This door covers three AAA cells in a toy's white back. Datum: the middle of the cell bay, on the flat outer face; x across, to the left as seen from outside, z up, depth inward.

- Opening: 52.6 × 35.4 mm, its middle at z −0.5, with a seat 1.8 deep.
- Cells lie along x at 11 mm pitch, their backs 3.4 deep.
- Above the opening's top edge, at x ±14, are two pockets 7.5 wide. They reach 1.85 beyond the edge, from 1.65 deep.
- M2 nut at x 0, z −21.8, 4.5 deep, under a round-ended seat 6.8 wide and 3 deep.
- Screw M2 × 6, head 4 × 1.6, its first 2.6 mm waisted to 1.45.
- Finger scoop at x −14.5; the seat runs on over it, 16 wide, down to z −25.2. A nail notch 10 wide and 3.1 deep lies under its end, up to z −23.5.

It must open only with a tool, keep its screw and hold the cells in a fall. 60,000 a year.

A toy's battery door gets opened by tired parents and dropped by children, so it should hook in, take one screw and lose nothing. White ABS, moulded, is tough enough and makes hooks and ribs in one shot.

The plate is 1.8 mm thick, flush with the back, with 0.2 mm of gap round it. Two 7 mm wide tabs reach 1.2 mm behind the opening's top edge, so a single screw at the bottom closes it. Two ribs, 1.2 mm high, stop 0.4 mm short of the cells: they hold them in a fall but don't press on them.

At the screw the door thickens to 3 mm. The head sinks into a 4.3 mm recess over a 1.7 mm hole. The 1.45 mm waist turns freely there, but the 2 mm thread can't slip back out. The thread cuts through once, in assembly.

A lobe covers the finger scoop and overhangs the notch by 1.5 mm, which gives a fingernail its grip.

CAD program (FreeCAD, mm):

```python
"""Battery door, drawn in its place in the toy: y runs outward through the back, and the brief's datum lies at (0, 45, 69)."""

import math
import FreeCAD as App
import Part
from FreeCAD import Vector

FWD = Vector(0, -1, 0)
AFT = Vector(0, 1, 0)
SIDES = (1, -1)
RIB = 1.2
DRAFT = 0.6
PACK_Y = 45
CELL_D = 10.3
BAY_W = 50.6
BAY_H = 34
BAY_Z = 69
BAY_FLOOR_Y = PACK_Y - 13.7
CELL_Y = BAY_FLOOR_Y + CELL_D / 2
DOOR_T, DOOR_LAP, DOOR_TAB_X, DOOR_TAB_W, DOOR_TAB_L, DOOR_TAB_T = 1.8, 1, 14, 7, 1.4, 1.3
DOOR_SCREW_Z, DOOR_EAR_D, DOOR_EAR_T, DOOR_SCREW_Y = 47.2, 6.6, 3, PACK_Y - 1.7
DOOR_SCREW_HEAD = (4, 1.6)
DOOR_HOLE_D = 1.7
DOOR_SEAT_Y = PACK_Y - DOOR_EAR_T
SCOOP_X = -14.5
SCOOP_W = 14
SCOOP_Z = 46.5
DOOR_LIP = 1.7


def tan(degrees):
    return math.tan(math.radians(degrees))


def rounded_plate(at, width, height, length, corner):
    """A plate with round corners, centred on a point and running aft from it."""
    block = Part.makeBox(width, length, height, at - Vector(width / 2, 0, height / 2))
    return block.makeFillet(corner, [e for e in block.Edges if e.BoundBox.YLength > length / 2])


def slot_plate(at, width, height, length):
    """An upright plate with round ends, centred on a point and running aft from it."""
    r = width / 2
    h = height / 2 - r
    a, b = at + Vector(-r, 0, -h), at + Vector(r, 0, -h)
    c, d = at + Vector(r, 0, h), at + Vector(-r, 0, h)
    outline = Part.Wire([
        Part.Arc(a, at + Vector(0, 0, -h - r), b).toShape(),
        Part.LineSegment(b, c).toShape(),
        Part.Arc(c, at + Vector(0, 0, h + r), d).toShape(),
        Part.LineSegment(d, a).toShape(),
    ])
    return Part.Face(outline).extrude(AFT * length)


def pad(at, width, height, length, draft=DRAFT):
    """A rib or block with draft, running forward from a point."""
    outlines = []
    for depth in (0, length):
        x = width / 2 - depth * tan(draft)
        z = height / 2 - depth * tan(draft)
        middle = at + FWD * depth
        corners = [middle + Vector(*p) for p in ((-x, 0, -z), (x, 0, -z), (x, 0, z), (-x, 0, z))]
        outlines.append(Part.makePolygon(corners + corners[:1]))
    return Part.makeLoft(outlines, True, True)


def door_plates(play):
    """The door with its screw ear and its lobe over the finger scoop."""
    lobe = BAY_Z - SCOOP_Z + DOOR_LAP + DOOR_LIP
    return [
        rounded_plate(Vector(0, inner, BAY_Z - DOOR_LAP / 2), BAY_W + 2 * (DOOR_LAP - play), BAY_H + DOOR_LAP - 2 * play + 0.4, DOOR_T, 0.8),
        slot_plate(Vector(0, inner, DOOR_SCREW_Z + DOOR_EAR_D / 2), DOOR_EAR_D + 0.4 - 2 * play, 2 * DOOR_EAR_D + 0.4 - 2 * play, DOOR_T),
        rounded_plate(Vector(SCOOP_X, inner, BAY_Z - lobe / 2), SCOOP_W + 2 * (DOOR_LAP - play), lobe - 2 * play, DOOR_T, 3),
    ]


def door_ear(play, length):
    return slot_plate(Vector(0, DOOR_SEAT_Y, DOOR_SCREW_Z + 1), DOOR_EAR_D + 0.2 - 2 * play, DOOR_EAR_D + 2.2 - 2 * play, length)


inner = PACK_Y - DOOR_T
plate, *others = door_plates(0.2)
door = plate.multiFuse(others).removeSplitter()
parts = [door_ear(0.15, DOOR_EAR_T - 1)]
for s in SIDES:
    parts.append(pad(Vector(s * DOOR_TAB_X, inner, BAY_Z + BAY_H / 2 + DOOR_TAB_L - 2), DOOR_TAB_W, 4, DOOR_TAB_T, draft=4))
    parts.append(pad(Vector(s * BAY_W / 8, inner, BAY_Z), RIB, BAY_H - 4, inner - CELL_Y - CELL_D / 2 - 0.4))  # ribs over the cells
door = door.multiFuse(parts).removeSplitter()
door = door.cut(Part.makeCylinder((DOOR_SCREW_HEAD[0] + 0.3) / 2, 3, Vector(0, DOOR_SCREW_Y, DOOR_SCREW_Z), AFT))
door = door.cut(Part.makeCylinder(DOOR_HOLE_D / 2, 4, Vector(0, DOOR_SEAT_Y - 1, DOOR_SCREW_Z), AFT))

result = door.removeSplitter()
Part.show(result)
```
